- A pad that makes a trumpet valve stop quietly. The same piece should serve both ends of the stroke.
- Upper stop: it lies on a 14 mm collar round a 5 mm stem, inside an 18.2 mm bore. The collar must halt 2.0 mm below the cap's flat underside, which has a 5.4 mm hole for the stem.
- Lower stop: it lies in a recess on top of the cap, 16.2 mm across and 1.4 mm deep. The button's rim, a ring from 13.5 to 15.2 mm across, must halt 1.8 mm above the recess's floor.
- These heights put the air ports in line, so they must hold.
- A blow at every note; some oil.
- Six per instrument: 24,000 a year.

Both heights point to one thickness. A 2 mm disc meets the upper stop as it is, and the button's rim beds 0.2 mm into it at the lower one. Hard felt suits that: it takes the click out of the landing yet gives little, so the ports stay in line. It also comes in sheets of stock thickness, and the disc is simply punched.

The lower stop sets the diameter. At 16 mm the disc drops into its recess with 0.1 mm all round, and the rim lands wholly on felt, 0.4 mm inside the edge. It stands 0.6 mm proud of the cap, which keeps the rim off metal. At the upper stop the same disc overhangs the collar by 1 mm and still clears the bore.

The 6 mm hole leaves 0.5 mm round the stem, so the felt doesn't drag on it.

CAD program (CadQuery, mm):

```python
"""Felt."""

import cadquery as cq

felt_d = 16  # the button's rim lands on it, clear of the cap's metal
felt_hole = 6
felt = 2

result = cq.Workplane("XY").circle(felt_d / 2).circle(felt_hole / 2).extrude(felt)
```
